- Houses the control board of a harvester head, under a hood next to hydraulic valves.
- Board: 150 × 92 × 1.6 mm, M3 screws at ±69 and ±40 mm; leads on its underside need 5 mm.
- Eight panel sockets, thread M16 × 1.5, 12 mm long: four facing forward, four rearward, with room for plugs.
- Stands on four rubber mounts with M6 studs at ±104 and ±53 mm.
- A flat 6 mm lid closes it, on a 2 mm rubber gasket that should be squeezed by a fifth.
- Free room: 250 mm across, 260 mm along, 100 mm high.
- Vibration, oil mist, condensation, pressure washing; sealing to IP67.
- The yearly need is six.

At six a year a casting die is out of the question, and a welded box would need machining at every sealing face. I mill the box from solid 6061-T6, which has no seams, and anodise it.

The body is 184 × 124 × 44 mm. Its 12 mm walls give the M16 × 1.5 sockets their full thread. Four stand at each end, 24 mm apart. The board lies on two ledges 11 mm up; between them the pocket goes down to a 5 mm floor, which leaves 6 mm for leads.

The gasket sits in a step 1.6 mm deep. The lid closes metal to metal and squeezes the 2 mm rubber by 0.4 mm, however hard the screws are tightened. Six M4 holes lie outside the gasket, so water in a thread stays out. Ears 22 mm long at floor level carry the mounts.

The part in CadQuery (millimetres):

```python
"""Module box."""

import cadquery as cq

CLEAR = {3: 3.4, 4: 4.5, 6: 6.6, 8: 9, 10: 11, 12: 13.5, 16: 17.5, 20: 22}
MODULE_L = 184
MODULE_W = 124
MODULE_H = 44
MODULE_WALL = 12
MODULE_FLOOR = 5
MODULE_EAR = 22
MOUNT_AT = (104, 53)
LID_SCREW_RIM = 4.5
GASKET_W = 3.5
GASKET_SEAT = 1.6
BOARD_Z = 11
BOARD_HOLES = (69, 40)
LEDGE_X = BOARD_HOLES[0] - 5
SOCKET_Y, SOCKET_Z = (-36, -12, 12, 36), 30


def corners(x, y):
    return [(x, y), (-x, y), (-x, -y), (x, -y)]


LID_SCREWS = [(x * (MODULE_L / 2 - LID_SCREW_RIM), y * (MODULE_W / 2 - LID_SCREW_RIM)) for x in (-1, 0, 1) for y in (-1, 1)]


def level(z):
    return cq.Workplane("XY", origin=(0, 0, z))


def module_room(half, z, more=0):
    x, y = half + more, MODULE_W / 2 - MODULE_WALL + more
    return level(z).rect(2 * x, 2 * y).extrude(MODULE_H).edges("|Z").fillet(7 + more)


x, y = MODULE_L / 2, MODULE_W / 2
sockets = (
    cq.Workplane("YZ", origin=(0, 0, SOCKET_Z))
    .pushPoints([(at, 0) for at in SOCKET_Y])
    .circle(16 / 2)
    .extrude(x, both=True)
)

result = (
    cq.Workplane("XY")
    .rect(2 * (x + MODULE_EAR), 2 * y)
    .extrude(MODULE_FLOOR)
    .union(cq.Workplane("XY").rect(2 * x, 2 * y).extrude(MODULE_H))
    .cut(module_room(x - MODULE_WALL, BOARD_Z))
    .cut(module_room(x - MODULE_WALL, MODULE_H - GASKET_SEAT, GASKET_W))
    # the board lies on the two ledges that this deeper pocket leaves
    .cut(module_room(LEDGE_X, MODULE_FLOOR))
    .copyWorkplane(level(MODULE_FLOOR))
    .pushPoints(corners(*MOUNT_AT))
    .hole(CLEAR[6])
    .copyWorkplane(level(BOARD_Z))
    .pushPoints(corners(*BOARD_HOLES))
    .hole(3, 6)
    .copyWorkplane(level(MODULE_H))
    .pushPoints(LID_SCREWS)
    .hole(4, 10)
    .cut(sockets)
)
```
